- Two of these hold the ends of a fixed gear pin in a small servo's plastic case; 200,000 a year.
- Pin: hardened steel, 2.0 mm, slipped in by hand.
- Seat: a 3.6 ± 0.035 mm moulded hole, 1.5 mm deep, in a glass-filled nylon boss 6.0 mm across. Datum: the boss's end face.
- Two greased gears turn on the pin, one above the other. A gear's end face runs 0.35 mm from the datum at one bush and 0.5 mm at the other, and may rub on the bush.
- The pin pushes sideways with up to 150 N when the servo stalls.
- It must not creep out of the boss or turn in it.

The pin alone would press on nylon with 150 / (2.0 × 1.8) = 42 MPa over a 1.8 mm length. A bush spreads the load: under its 1.4 mm shank, the 3.6 mm seat sees 150 / (3.6 × 1.4) = 30 MPa. It also gives the gear a metal face to rub on.

Free-cutting brass suits a part turned complete from bar. The shank is knurled against turning and creeping out, and measures 3.68 mm over the knurl, which is 0.045 to 0.115 mm over the hole. At 3.63 mm, 0.03 mm over its nominal hole, it could still do both: the largest hole, 3.635 mm, would leave it 0.005 mm loose. A 0.2 mm chamfer starts it straight.

The flange is 4.4 mm across and 0.3 mm thick. It sets the pressing depth and takes the gear's thrust, and once seated it still leaves 0.05 mm at the tighter end. The bush is 1.7 mm long overall, so the shank under the flange is 1.4 mm and has 0.1 mm of room below it. A 1.5 mm shank, just as deep as the seat, could touch bottom first and hold the flange off the boss. The bore is reamed to 2.01 mm, so the pin slips in by hand with little play. The same bush serves both ends.

CAD program (FreeCAD, mm):

```python
"""Pin bush. Its thrust face lies on z = 0. The shank is knurled."""

import FreeCAD as App
import Part
from FreeCAD import Vector

CENTRE_PIN_D = 2.0
BREAK = 0.1
BUSH_BORE = CENTRE_PIN_D + 0.01
BUSH_D = 3.68  # over the knurl
BUSH_L = 1.7  # the shank ends 0.1 short of the seat's bottom
BUSH_FLANGE_D = 4.4
BUSH_FLANGE_T = 0.3

flange = Part.makeCylinder(BUSH_FLANGE_D / 2, BUSH_FLANGE_T)
shank = Part.makeCylinder(BUSH_D / 2, BUSH_L)
bush = flange.fuse(shank).removeSplitter()
top_edges = [e for e in bush.Edges if e.CenterOfMass.z > BUSH_L - 0.01]
bush = bush.makeChamfer(2 * BREAK, top_edges)
bush = bush.cut(Part.makeCylinder(BUSH_BORE / 2, BUSH_L))

result = bush
Part.show(result)
```
